The caster wheel of a delivery robot runs on two 6001 bearings (12 mm bore, 8 mm wide) between the cheeks of a fork. An M8 bolt goes through everything and pulls the cheeks together with about 6 kN. I need whatever fills the space between bolt, bearings and cheeks, so that the wheel still spins freely with the bolt tight.

From the wheel's mid-plane, the cheeks' inner faces are at 24 mm on each side. The bearings' outer faces are flush with the hub ends, at 18 mm. The bearings' inner rings are about 17 mm across. They go in from both ends of the hub and stay pressed in.

Shocks load the wheel with 690 N. It runs through puddles. Two of these per robot, 20 a year.

The bolt's 6 kN must bypass the bearings. Each bush therefore reaches from its cheek to the wheel's mid-plane, where the two meet end to end and carry the clamping force between them.

The smallest contact is at that meeting face: 11 mm outside after the chamfer and 8.4 mm inside, so 39 mm². That gives about 153 MPa, below the yield of stainless 303, which also suits the puddles and turns well.

The seat is 11.98 mm, a sliding fit in the bearing. A collar begins 18.2 mm from the middle, which leaves 0.2 mm of end float at each side, so the rings are never squeezed. It is 17 mm across, so it can touch only the inner ring.

Both bushes are the same and slide in from either side. Each is turned from bar and parted off.

The model, in FreeCAD:

```python
"""Axle bush."""

import FreeCAD as App
import Part
from FreeCAD import Vector

BEARING_6001 = (12, 28, 8)
LEAD_IN = 0.5
SHAFT_FIT = 0.02
CASTER_HUB = 36
FORK_GAP = 48
AXLE_BUSH, END_FLOAT = (8.4, 17), 0.2  # the two bushes meet in the middle, so that the bolt doesn't squeeze the bearings


def turned(profile):
    """Revolves (radius, z) points about z."""
    points = [Vector(radius, 0, z) for radius, z in profile]
    face = Part.Face(Part.makePolygon(points + points[:1]))
    return face.revolve(Vector(0, 0, 0), Vector(0, 0, 1), 360)


AXLE_BUSH_R, AXLE_SHOULDER = (BEARING_6001[0] - SHAFT_FIT) / 2, CASTER_HUB / 2 + END_FLOAT
AXLE_BUSH_PROFILE = [(AXLE_BUSH_R - LEAD_IN, 0), (AXLE_BUSH_R, LEAD_IN), (AXLE_BUSH_R, AXLE_SHOULDER), (AXLE_BUSH[1] / 2, AXLE_SHOULDER), (AXLE_BUSH[1] / 2, FORK_GAP / 2)]

bush = turned([(AXLE_BUSH[0] / 2, 0)] + AXLE_BUSH_PROFILE + [(AXLE_BUSH[0] / 2, FORK_GAP / 2)])

result = bush
Part.show(result)
```
